This end piece bolts a servo motor to a robot gearbox and carries its drive-end bearing. Datum: mounting face z = 0, motor toward minus z, y up.

- Gearbox: IEC FF130, 110 H7 recess, pilot 3.5 long; four M8 screws on a 130 circle, on the diagonals, put in from the motor side with 16 mm washers. Its O-ring seals on our face, right round the pilot.
- Shaft seal 30 x 42 x 7, behind z = -1.5.
- Bearing 55 x 13, z = -14 to -27; ahead of it a 100 N spring and shim, 2.9 high together.
- Body: starts at z = -22, bore 109 H7, 7 deep. Four M5 bolts at (-30.5, 53) and every 90° reach z = -12. A 3 mm pin at (-16.5, -55.3) stands out 4.

Loads: 920 N radial at the bearing, 30 N m. Room 130 square. IP65, -15 to 100 °C. 10,000 a year.

The piece joins seal, bearing, pilot and spigot on one axis, with much thin wall between them. At 10,000 a year that is a die casting in A380, with 0.6 mm of stock where the lathe cuts the seats.

The plate is 118 square with 10 mm ears. Corner channels behind them let a key reach the M8 screws, and each ear has a flat washer seat. The M5 threads are blind and the lobes are cored from behind only, stopping 3.5 mm short of the mounting face. So the O-ring's land is unbroken, 3.7 mm wide at the flats.

A 3.6 mm web carries the bearing hub, with eight ribs on each side to take the 920 N out to the rim. The bearing seat is 55 H7 and runs from z = -11.1, which gives the spring and shim their 2.9 mm. The spigot is 108.96, 6 long, with a groove whose floor lies 1.2 inside the body's bore, for an O-ring of 1.5 mm cord: 20% squeeze.

CAD program (CadQuery, mm):

```python
"""Front flange."""

import math
import cadquery as cq

FRAME = 118  # the castings across flats, at their parting lines
BODY = 117  # the extrusion across flats
FLAT = 63  # width of each flat
LOBE_BEVEL = (4, 2)  # bevel beside a flat: across, down
CHANNEL_ROOT = 38  # where the walls of a corner channel would meet, on both axes
CHANNEL_R = 10
LOBE_WALL, HOLLOW_END, HOLLOW_R = 2.2, 2.5, 1  # the hollow of each lobe: its wall, narrow end and corners
LOBE_SCREW = (30.5, 53)
BESIDE_SCREW = 26.4  # where the core of a lobe ends beside a thread
FLANGE_L = 22
Z_HOUSING = -FLANGE_L
DRAFT, CORE_DRAFT = 1, 1.5
STOCK = 0.6  # on faces that are machined
WALL = 2.8
RIB = 2.6
CAST_R = 1.5
LEAD = 0.5  # lead-in chamfers
EDGE = 0.2  # margin in z for picking edges and faces by their height
BURR = 0.3  # chamfer on the castings' cut edges that a hand meets
SPIGOT_D = 109
SPIGOT_L = 6
SPIGOT_PLAY = 0.04
GLAND_W, GLAND_DEEP = 2, 1.2
DOWEL_AT, DOWEL_LOBE, BESIDE_DOWEL = (16.5, 55.3), 2, 20  # as in the first lobe; the lobe that it stands in; where that lobe's hollow starts
DOWEL_D = 3
DOWEL_HOLE, DOWEL_HOLE_L, DOWEL_CORE_L = 3.3, 5, 12  # in the castings; the front flange's is cored deeper
PILOT_D, PILOT_L = 110, 3.5
PILOT_RECESS_D = PILOT_D + 2 * (STOCK - WALL)
BOLT_CIRCLE, BOLT_HOLE = 130, 9
EAR_T, EAR_CUT = 10, 8
EAR_CORNER_R, EAR_EDGE_R = 2, 1
WASHER_SEAT_D = 16.8  # a flat seat for an ISO 7089 M8 washer
EAR_BLEND = [(0, 0, 0), (9, 2.2, 0), (11.3, 4.2, -0.4), (12, 6.5, -1)]  # the channel flares into the ear: ahead of the seam, flat wider by, root out by
FLANGE_RIBS, FLANGE_WEB, FLANGE_HUB_D = 8, 3, 62
FLANGE_RIB_H = (5, 10)  # ahead of the web and behind it
FACE_WALL = 3.5  # ahead of the cored lobes; the mounting face is unbroken from the pilot to the bolt holes, as the land of the gearbox's O-ring
EAR_POCKET_AT, EAR_POCKET_D, EAR_POCKET_L = (38.5, 53.5), 6, 4  # cores the ear on each side of its hole
TIE_D = 5
M5_SINK = 6.4  # countersink of an M5 thread
FRONT_BEARING = (30, 55, 13, 7.1, 11)  # 6006, floats
SEAL = (30, 42, 7)
WAVE_SPRING = (46, 54.6, 2.4)  # 4.8 high when free
SPRING_SHIM = (45, 55, 0.5)  # DIN 988, picked by thickness: sets the spring's height, and keeps its crests off the aluminium
Z_SEAL_BOSS = -1.5  # boss and seal lie behind the shaft's shoulder, clear of the pinion
Z_SEAL = Z_SEAL_BOSS - LEAD - SEAL[2]
Z_FRONT_BEARING = -27
Z_SPRING_SEAT = Z_FRONT_BEARING + FRONT_BEARING[2] + WAVE_SPRING[2] + SPRING_SHIM[2]
SEAL_SHOULDER_D = 36
LOBE_PIN_L = 13.5
TIE_LOBE_PIN, TIE_LOBE_PIN_D, TIE_LOBE_PIN_L = (-33, 47), 4.4, (18, 23)  # lightens the lobe beside an M5 thread: place, diameter, depths; this piece uses the first depth
TAP_DRILLS = {3: 2.5, 4: 3.3, 5: 4.2, 8: 6.8}
RUN_OUTS = {3: 0.9, 4: 2, 5: 2.4, 8: 3.8}  # drilled beyond the thread
TAP_DEPTHS = {"connector": 5.3, "resolver": 7, "retainer": 7, "earth": 6.5, "strap": 7, "cover": 11.5, "tie": 12}
DRILL_POINT = 140


def tan(degrees):
    return math.tan(math.radians(degrees))


def turned(point, degrees):
    c, s = math.cos(math.radians(degrees)), math.sin(math.radians(degrees))
    return (point[0] * c - point[1] * s, point[0] * s + point[1] * c, *point[2:])


def polar(radius, degrees):
    return turned((radius, 0), degrees)


def pattern(point, count):
    return [turned(point, 360 * k / count) for k in range(count)]


TIE_BOLTS = pattern((-LOBE_SCREW[0], LOBE_SCREW[1]), 4)
TIE_LOBE_PINS = pattern(TIE_LOBE_PIN, 4)
FLANGE_HOLES = pattern(polar(BOLT_CIRCLE / 2, 45), 4)
EAR_POCKETS = pattern(EAR_POCKET_AT, 4) + pattern(EAR_POCKET_AT[::-1], 4)
DOWEL = turned(DOWEL_AT, 90 * DOWEL_LOBE)


def outline(points):
    """A polygon; a third number rounds that corner."""
    shape = cq.Sketch().polygon([p[:2] for p in points + points[:1]])
    for p in points:
        if len(p) == 3:
            shape = shape.reset().vertices(cq.selectors.NearestToPointSelector((p[0], p[1], 0))).fillet(p[2])
    return shape.reset()


def revolved(points):
    """A solid of revolution about z, from the (radius, z) corners of half its section."""
    return cq.Workplane("XZ").placeSketch(outline(points)).revolve(360, (0, 0, 0), (0, 1, 0))


def drill_depth(thread, deep):
    return deep + RUN_OUTS[thread]


def tapped_hole(thread, deep):
    """A blind thread from z = 0 up, with the tap drill's run-out and point."""
    core, floor = TAP_DRILLS[thread] / 2, drill_depth(thread, deep)
    return revolved([(0, -1), (thread / 2, -1), (thread / 2, deep), (core, deep), (core, floor), (0, floor + core / tan(DRILL_POINT / 2))]).val()


def plain_hole(d, deep):
    """A blind hole from z = 0 up, with the drill's point."""
    return revolved([(0, -1), (d / 2, -1), (d / 2, deep), (0, deep + d / 2 / tan(DRILL_POINT / 2))]).val()


def core_pin(d, deep, way=1):
    """A tapered pin from z = 0, up or down."""
    return cq.Solid.makeCone(d / 2, d / 2 - deep * tan(CORE_DRAFT), deep, cq.Vector(0, 0, 0), cq.Vector(0, 0, way))


def placed(tool, places, z):
    """The tool at each of the places, at height z."""
    return cq.Workplane("XY", origin=(0, 0, z)).pushPoints(places).eachpoint(lambda place: tool.moved(place), True)


def facing_aft(z):
    """A workplane that looks to the rear."""
    return cq.Workplane(cq.Plane((0, 0, z), (1, 0, 0), (0, 0, -1)))


def lobe_hollow(inner, start=None, side=None):
    """The hollow of the first lobe, outside the radius inner, narrowing with draft towards the face.

    start and side cut it short, measured from the middle of the flat."""
    top = BODY / 2 - LOBE_WALL
    start = start or math.sqrt(inner ** 2 - (top - HOLLOW_END) ** 2)
    shoulder, foot, shoulder_r = (side, side, HOLLOW_R) if side else (FLAT / 2 + LOBE_BEVEL[0] - LOBE_WALL, CHANNEL_ROOT - LOBE_WALL, 2.5)
    lean = (foot - shoulder) / (top - CHANNEL_ROOT)
    sections = []
    for z in (Z_HOUSING - STOCK, -FACE_WALL):
        inset = (z - Z_HOUSING + STOCK) * tan(CORE_DRAFT)
        shift = inset * math.hypot(1, lean)  # of the leaning flank, along x
        left, high, right = start + inset, top - inset, shoulder + lean * inset - shift
        sections.append(
            outline([(left, CHANNEL_ROOT), (foot - shift, CHANNEL_ROOT), (right, high), (left, high)])
            .circle(inner + inset, mode="s")
            .reset().vertices("<X or <Y").fillet(HOLLOW_R - inset)
            .reset().vertices(cq.selectors.NearestToPointSelector((right, high, 0))).fillet(shoulder_r - inset)
            .reset().moved(cq.Location((0, 0, z)))
        )
    return cq.Workplane("XY").placeSketch(*sections).loft(ruled=True)


def spigot_cut(diameter, seat, way):
    """What the lathe takes from round a spigot that stands on a seat: its fit, O-ring groove, lead-in and both faces."""
    r, mid, end = (diameter - SPIGOT_PLAY) / 2, SPIGOT_L / 2, SPIGOT_L
    floor, inner = diameter / 2 - GLAND_DEEP, diameter / 2 - WALL - 1
    points = [(FRAME, 0), (r, 0), (r, mid - GLAND_W / 2), (floor, mid - GLAND_W / 2), (floor, mid + GLAND_W / 2), (r, mid + GLAND_W / 2),
              (r, end - LEAD), (r - LEAD, end), (inner, end), (inner, end + 2), (FRAME, end + 2)]
    return revolved([(radius, seat + way * z) for radius, z in points])


def channel(z, wider, out):
    """One corner channel of the front flange, reaching past the casting."""
    half, flat, root = BODY / 2, FLAT / 2 + wider, CHANNEL_ROOT + out
    lobe = [(half + LOBE_BEVEL[1], flat - LOBE_BEVEL[0] + wider / 2), (half - LOBE_BEVEL[1], flat + LOBE_BEVEL[0] - wider / 2, 2)]
    points = [(FRAME * 0.6, FRAME * 0.6), *[(p[1], p[0], *p[2:]) for p in lobe], (root, root, CHANNEL_R), *lobe[::-1]]
    return outline(points).moved(cq.Location((0, 0, z)))


def flange_outline():
    return cq.Sketch().rect(FRAME, FRAME).vertices().chamfer(EAR_CUT).reset().vertices().fillet(EAR_CORNER_R).reset()


def is_ear_rim(edge):
    """Whether an edge lies on the outside of the casting, where a corner channel cuts it."""
    outside = all(max(abs(v.X), abs(v.Y)) > FRAME / 2 - EAR_EDGE_R for v in edge.Vertices())
    return outside and Z_HOUSING < edge.Center().z < -EAR_T + EDGE


def front_flange_casting():
    web_rear = Z_SPRING_SEAT - STOCK
    web_front = web_rear + FLANGE_WEB + STOCK
    seal, bearing, neck = SEAL[1] / 2 - STOCK, FRONT_BEARING[1] / 2 - STOCK, SEAL_SHOULDER_D / 2 - STOCK
    pilot, spigot = PILOT_D / 2 + STOCK, SPIGOT_D / 2 + STOCK
    tip, end, lean = PILOT_L + STOCK, Z_HOUSING - SPIGOT_L - STOCK, tan(CORE_DRAFT)
    inside, recess, hub, boss = SPIGOT_D / 2 - WALL, PILOT_RECESS_D / 2, FLANGE_HUB_D / 2, SEAL[1] / 2 + WALL + 0.5

    casting = facing_aft(STOCK).placeSketch(flange_outline()).extrude(FLANGE_L + 2 * STOCK, taper=DRAFT)
    corner = (
        cq.Workplane("XY")
        .placeSketch(*[channel(Z_HOUSING + z, wider, out) for z, wider, out in [(-2, -0.5, -0.1)] + EAR_BLEND[1:]])
        .loft(ruled=True)
        .union(cq.Workplane(obj=cq.Solid.makeCone(WASHER_SEAT_D / 2 + FLANGE_L * tan(DRAFT), WASHER_SEAT_D / 2, FLANGE_L,
                                                  cq.Vector(*FLANGE_HOLES[0], -EAR_T - FLANGE_L))))
    )
    for k in range(4):
        casting = casting.cut(corner.rotate((0, 0, 0), (0, 0, 1), 90 * k))
    casting = casting.edges().filter(is_ear_rim).fillet(EAR_EDGE_R)
    casting = casting.cut(cq.Workplane("XY").cylinder(4 * FLANGE_L, inside + 2))

    # Pilot, web, seal boss, bearing hub and spigot
    casting = casting.union(revolved([
        (neck, (web_front + web_rear) / 2), (neck + 0.1, Z_SEAL + STOCK), (seal - 0.2, Z_SEAL + STOCK, 0.8), (seal + 0.1, Z_SEAL_BOSS), (boss, Z_SEAL_BOSS, 1),
        (boss + (Z_SEAL_BOSS - web_front) * lean, web_front, CAST_R), (recess + (web_front - tip) * lean, web_front, CAST_R), (recess, tip),
        (pilot - 0.1, tip), (pilot, STOCK), (pilot, Z_HOUSING + 1), (spigot, Z_HOUSING - STOCK), (spigot - 0.15, end), (inside, end),
        (inside + (end - web_rear) * lean, web_rear, CAST_R), (hub + (web_rear - end) * lean, web_rear, CAST_R), (hub, end + STOCK, 1),
        (bearing + 0.15, end + STOCK), (bearing - 0.4, web_rear, 0.8), (neck + 0.1, web_rear)]))
    front_ribs = (
        cq.Workplane("XY", origin=(0, 0, web_front - 1))
        .polarArray((seal + inside + WALL) / 2, 180 / FLANGE_RIBS, 360, FLANGE_RIBS)
        .rect(inside - seal, RIB + 0.2)
        .extrude(FLANGE_RIB_H[0] + 1, taper=CORE_DRAFT)
    )
    rear_ribs = (
        facing_aft(web_rear + 1)
        .polarArray((hub + inside) / 2, 180 / FLANGE_RIBS, 360, FLANGE_RIBS)
        .rect(inside - hub + 2.5, RIB + 0.4)
        .extrude(FLANGE_RIB_H[1] + 1, taper=CORE_DRAFT)
    )
    casting = casting.union(front_ribs).union(rear_ribs)

    # Cored lobes and holes
    for k in range(4):
        cover_lobe = lobe_hollow(spigot + 0.1, start=BESIDE_DOWEL if k == DOWEL_LOBE else None)
        tie_lobe = lobe_hollow(spigot + 0.1, side=BESIDE_SCREW).mirror("YZ")
        for hollow in (cover_lobe, tie_lobe):
            casting = casting.cut(hollow.rotate((0, 0, 0), (0, 0, 1), 90 * k))
    for places, d, deep in ((TIE_BOLTS, TAP_DRILLS[5] - 0.4, LOBE_PIN_L), (TIE_LOBE_PINS, TIE_LOBE_PIN_D, TIE_LOBE_PIN_L[0]), ([DOWEL], DOWEL_D, DOWEL_CORE_L)):
        casting = casting.cut(placed(core_pin(d, deep), places, Z_HOUSING - STOCK))
    for places, d, deep in ((FLANGE_HOLES, BOLT_HOLE - 0.6, EAR_T - 1.5), (EAR_POCKETS, EAR_POCKET_D, EAR_POCKET_L)):
        casting = casting.cut(placed(core_pin(d, deep, -1), places, STOCK))
    return casting


seal, bearing, neck, pilot = SEAL[1] / 2, FRONT_BEARING[1] / 2, SEAL_SHOULDER_D / 2, PILOT_D / 2
mouth = Z_HOUSING - SPIGOT_L
flange = front_flange_casting().cut(spigot_cut(SPIGOT_D, Z_HOUSING, -1))
# Mounting face and pilot
flange = flange.cut(revolved([(FRAME, 0), (pilot, 0), (pilot, PILOT_L - LEAD), (pilot - LEAD, PILOT_L), (0, PILOT_L), (0, 2 * PILOT_L), (FRAME, 2 * PILOT_L)]))
# Seal seat H8 and bearing seat H7
flange = flange.cut(revolved([(0, Z_SEAL_BOSS), (seal + LEAD, Z_SEAL_BOSS), (seal, Z_SEAL_BOSS - 2 * LEAD), (seal, Z_SEAL), (neck, Z_SEAL), (neck, Z_SPRING_SEAT), (bearing, Z_SPRING_SEAT),
                              (bearing, mouth + LEAD), (bearing + LEAD, mouth), (0, mouth)]))
flange = flange.cut(placed(cq.Solid.makeCylinder(BOLT_HOLE / 2, EAR_T + 1), FLANGE_HOLES, -EAR_T))
flange = flange.cut(placed(cq.Solid.makeCone(BOLT_HOLE / 2 + LEAD, 0, BOLT_HOLE / 2 + LEAD), FLANGE_HOLES, -EAR_T))
# Threads of the tie bolts and the spring pin's hole
flange = flange.cut(placed(tapped_hole(TIE_D, TAP_DEPTHS["tie"]), TIE_BOLTS, Z_HOUSING))
flange = flange.cut(placed(cq.Solid.makeCone(M5_SINK / 2, 0, M5_SINK / 2), TIE_BOLTS, Z_HOUSING))
flange = flange.cut(placed(plain_hole(DOWEL_HOLE, DOWEL_HOLE_L), [DOWEL], Z_HOUSING))
# The mounting face's rim and mouths, and the pilot's inner edge, are broken
flange = (
    flange.faces(cq.selectors.BoxSelector((-FRAME, -FRAME, -EDGE), (FRAME, FRAME, EDGE), boundingbox=True))
    .edges()
    .filter(lambda edge: edge.startPoint().Length > pilot + LEAD)
    .chamfer(BURR)
)
flange = flange.cut(cq.Workplane(obj=cq.Solid.makeCone(PILOT_RECESS_D / 2 - LEAD, PILOT_RECESS_D / 2 + BURR, LEAD + BURR, cq.Vector(0, 0, PILOT_L - LEAD - BURR))))

result = flange
```
